Boost air at 2.2 bar presses a rolling diaphragm onto this piston with 312 N, to drive a wastegate rod; 100,000 a year are needed. Taking the crown's top as datum, the diaphragm rolls on a 38.5 mm outside diameter within a 46.5 mm bore, a spring of 34 mm outside and 3.2 mm wire pushes from below at 0.8 mm, and a 20 mm washer, 1.5 mm thick, must lie flush in the middle over the rod's 4.8 mm tenon. The travel of 17 mm has to end on a flat ring, 19.4 to 21.3 mm in radius, that lies 41.5 mm below the crown at rest, while the rod tilts the piston 2.5° each way about a point 45 mm below the crown. The spring side breathes damp air.

The skirt can be the stop itself: 41.5 less 17 mm of travel makes it 24.5 mm deep. Its lower edge flares to 21.2 mm radius, because a plain skirt of 19.25 mm would miss the ring's flat. At full tilt the flare moves 0.9 mm sideways at rest and still clears the bore by more than 1 mm.

I draw it from 0.8 mm DC01, which puts the spring's seat at the height asked. The spring stands inside the skirt with about 1.4 mm round it, so spring and piston share their length.

The crown is dished 1.5 mm, so the washer lies flush and the rubber sees no step upward at its edge. The dish's floor is flat just past the washer's edge, and its sides slope. A 2.4 mm radius leads the diaphragm from crown to skirt. The 5 mm hole takes the tenon. Tumbling removes any edge that could cut the rubber, and zinc plating guards against the damp.

CAD program (FreeCAD, mm):

```python
"""Piston. The outer washer lies flush in the dished crown; the flared skirt lands on the stop ring."""

import math

import FreeCAD as App
import Part
from FreeCAD import Vector

CAN_H = 58.5
SHELL_T = 1
RECESS_DEPTH = 3.5
TENON_HOLE_D = 5
STROKE = 17
PLATE_T = 1.5
FLANGE_T = 2
CUP_T = 0.8
RING_H = 6
PISTON_R, PISTON_CORNER, DISH_R, DISH_RIM_R, FLARE_R = 19.25, 2.4, 11, 11.9, 21.2
WASHER_T = 1.5
CUSHION_T = 2
PLATE_TOP = SHELL_T + PLATE_T
SEAT_Z = PLATE_TOP + FLANGE_T
PISTON_Z = CAN_H - RECESS_DEPTH - SHELL_T - CUSHION_T
PISTON_H = PISTON_Z - STROKE - RING_H - SEAT_Z

dish, skirt = -WASHER_T - CUP_T, PISTON_R - CUP_T

# The sloping wall of the dish keeps its thickness, so its upper corners sit further in
slope = math.atan2(-CUP_T - dish, DISH_RIM_R - DISH_R)
inset = CUP_T * math.tan(slope / 2)

# Corners of the half section (r, z, radius): along the underside, then back over the top
corners = [
    (TENON_HOLE_D / 2, dish, 0),
    (DISH_R, dish, 2 * CUP_T),
    (DISH_RIM_R, -CUP_T, CUP_T),
    (skirt, -CUP_T, PISTON_CORNER - CUP_T),
    (skirt, -PISTON_H, 2 * CUP_T),
    (FLARE_R, -PISTON_H, 0),
    (FLARE_R, -PISTON_H + CUP_T, 0),
    (PISTON_R, -PISTON_H + CUP_T, CUP_T),
    (PISTON_R, 0, PISTON_CORNER),
    (DISH_RIM_R - inset, 0, 2 * CUP_T),
    (DISH_R - inset, -WASHER_T, CUP_T),
    (TENON_HOLE_D / 2, -WASHER_T, 0),
]

points = [Vector(r, 0, z) for r, z, _ in corners]
edges = []
last = points[-1]
for i, (r, z, radius) in enumerate(corners):
    corner = points[i]
    if radius:
        back = (points[i - 1] - corner).normalize()
        ahead = (points[i + 1] - corner).normalize()
        half = back.getAngle(ahead) / 2
        length = radius / math.tan(half)
        start, end = corner + back * length, corner + ahead * length
        middle = corner + (back + ahead).normalize() * (radius / math.sin(half) - radius)
        edges.append(Part.LineSegment(last, start).toShape())
        edges.append(Part.Arc(start, middle, end).toShape())
        last = end
    else:
        edges.append(Part.LineSegment(last, corner).toShape())
        last = corner
section = Part.Face(Part.Wire(edges))

result = section.revolve(Vector(0, 0, 0), Vector(0, 0, 1), 360)
Part.show(result)
```
